- Closes the lower end of a spin coater's motor and carries the bearing that must follow the shaft's length.
- Heights in mm from its lower face; angles about the shaft.
- Bearing 6000, 26 outside, 8 wide, from 5 to 13. A wave washer below it, 25.6 outside, must be pressed to 1.7 to give 60 N.
- Shaft: 10 in diameter, passing down.
- Motor tube: lower face at 14, 52.4 bore, 57.15 outside.
- Two M4 tie screws pass upward at radius 22.5, 0° and 180°.
- On the lower face: encoder, two M3 at radius 18.5, 45° and 225°; vacuum coupling, two M3 at radius 24, 90° and 270°, centred by a 57.19 register 3 high; earth lug, M3 at radius 22.5, 150°.
- 12,000 rpm, 23 N radial, dry nitrogen.
- 400 a year.

The lower bearing has to slide, or the wave washer couldn't preload the pair and warming would strain them. Its seat is therefore 26.02 mm, 0.02 mm over the bearing. The seat's floor lies 3.3 mm above the lower face, which leaves the washer its 1.7 mm under the bearing.

The bell is turned from 6061 aluminium. It is ample for 23 N, and as bare metal it takes the earth lug directly. Spigot and seat are cut in one chucking, so the bearing is concentric with the tube. The spigot is 52.36 mm in diameter and 3 mm long.

The outside is 57.15 mm, like the tube, and its lower end also centres the vacuum coupling with 0.04 mm of play. No separate pilot is needed there, and the lower face stays free for the encoder.

The shaft passes through a 12 mm hole with 1 mm to spare all round. The tie screws have 4.5 mm clearance holes; the five M3 threads are blind.

CAD program (build123d, mm):

```python
"""Bottom end bell. Its bearing slides in the seat, so that the wave washer preloads the pair."""

from build123d import *

EDGE = 0.5
DOME_Z = 192
PURGE_THREAD = 14
GLAND_THREAD = 20
MOTOR_D = 57.15
FIELD_H = 60
FIELD_BORE = 52.4
TOP_BELL_H = 16
BOTTOM_BELL_H = 14
BELL_SPIGOT = 3
DECK_T = 4
DECK_DOWN = 6
TIE_R = 22.5
DECK_Z = DOME_Z - DECK_DOWN - DECK_T
FIELD_Z = DECK_Z - TOP_BELL_H - FIELD_H
MOTOR_Z = FIELD_Z - BOTTOM_BELL_H
BOTTOM_BEARING = (10, 15.1, 26, 8)
BOTTOM_BEARING_Z = MOTOR_Z + 5
PRELOAD_H = 1.7
BOTTOM_SEAT_PLAY = 0.02
SPIGOT_PLAY = 0.04
ENCODER_EAR_R = 18.5
ENCODER_EAR_T = 3
LEG_L = 11
LEG_SCREW_R = 24
COUPLING_Z = MOTOR_Z - LEG_L
COUPLING_FLANGE_T = 4
VALVE_ANGLE = 33
LUG_T = 0.8
PIVOT_THREAD = 16
G18 = 9.73
NPT38 = 16.7
UN58 = 15.88  # 5/8-20 UN
PITCH = {2.5: 0.45, 3: 0.5, 4: 0.7, 5: 0.8, 6: 1, G18: 0.907, NPT38: 1.411, PURGE_THREAD: 1, PIVOT_THREAD: 1.5,
         GLAND_THREAD: 1.5, UN58: 1.27}
CLEARANCE = {2.5: 2.9, 3: 3.4, 4: 4.5, 5: 5.5, 6: 6.6}
BOARD_SCREW = (3, 6)
ENCODER_SCREW = (3, 8)
COUPLING_SCREW = (3, 25)
DOWN = (Align.CENTER, Align.CENTER, Align.MAX)
FLIP = Rot(180, 0, 0)


def lift(z):
    return Pos(0, 0, z)


def on_circle(r, count, z=0, start=0):
    return [Rot(0, 0, start + 360 * k / count) * Pos(r, 0, z) for k in range(count)]


def within(frame, seats):
    """The seats as seen from a piece that stands at frame."""
    return [frame.inverse() * seat for seat in seats]


SPINDLE = Rot(0, 0, VALVE_ANGLE)
MOTOR_AT = SPINDLE * lift(MOTOR_Z)
COUPLING_AT = SPINDLE * lift(COUPLING_Z)
TIE_SEATS = [MOTOR_AT * seat * FLIP for seat in on_circle(TIE_R, 2)]
ENCODER_SEATS = [MOTOR_AT * seat * FLIP for seat in on_circle(ENCODER_EAR_R, 2, -ENCODER_EAR_T, 45)]
EARTH_SEAT = MOTOR_AT * Rot(0, 0, 150) * Pos(TIE_R, 0, -LUG_T) * FLIP
COUPLING_SEATS = [COUPLING_AT * seat * FLIP for seat in on_circle(LEG_SCREW_R, 2, -COUPLING_FLANGE_T, 90)]


def outline(points, plane=Plane.XZ):
    """A closed sketch through corners (u, v), or (u, v, radius) where they are rounded."""
    with BuildSketch(plane) as sketch:
        Polygon(*[point[:2] for point in points], align=None)
        for u, v, radius in (point for point in points if len(point) == 3):
            fillet(sketch.vertices().sort_by_distance((u, v, 0))[0], radius)
    return sketch.sketch


def turned(points, mode=Mode.ADD):
    revolve(outline(points), Axis.Z, mode=mode)


def holes(seats, d, depth):
    with Locations(*seats):
        Cylinder(d / 2, depth, align=DOWN, mode=Mode.SUBTRACT)


def tapped(seats, d, length):
    """Blind threads for screws of that length: the tap goes 1.5 pitches further, its drill 3."""
    holes(seats, d, length + 1.5 * PITCH[d])
    holes(seats, round((d - PITCH[d]) * 20) / 20, length + 3 * PITCH[d])


bore, _, outside, _ = BOTTOM_BEARING
floor, top = BOTTOM_BEARING_Z - PRELOAD_H - MOTOR_Z, BOTTOM_BELL_H + BELL_SPIGOT
spigot_r, seat_r = (FIELD_BORE - SPIGOT_PLAY) / 2, (outside + BOTTOM_SEAT_PLAY) / 2
with BuildPart() as bell:
    turned([(bore / 2 + 1, 0), (MOTOR_D / 2 - EDGE, 0), (MOTOR_D / 2, EDGE), (MOTOR_D / 2, BOTTOM_BELL_H), (spigot_r, BOTTOM_BELL_H),
            (spigot_r, top - EDGE), (spigot_r - EDGE, top), (seat_r + EDGE, top), (seat_r, top - EDGE), (seat_r, floor),
            (bore / 2 + 1, floor)])
    holes(within(MOTOR_AT, TIE_SEATS), CLEARANCE[4], top)
    tapped(within(MOTOR_AT, ENCODER_SEATS), *ENCODER_SCREW)
    tapped(within(MOTOR_AT, COUPLING_SEATS), *COUPLING_SCREW)
    tapped(within(MOTOR_AT, [EARTH_SEAT]), *BOARD_SCREW)

result = bell.part
```
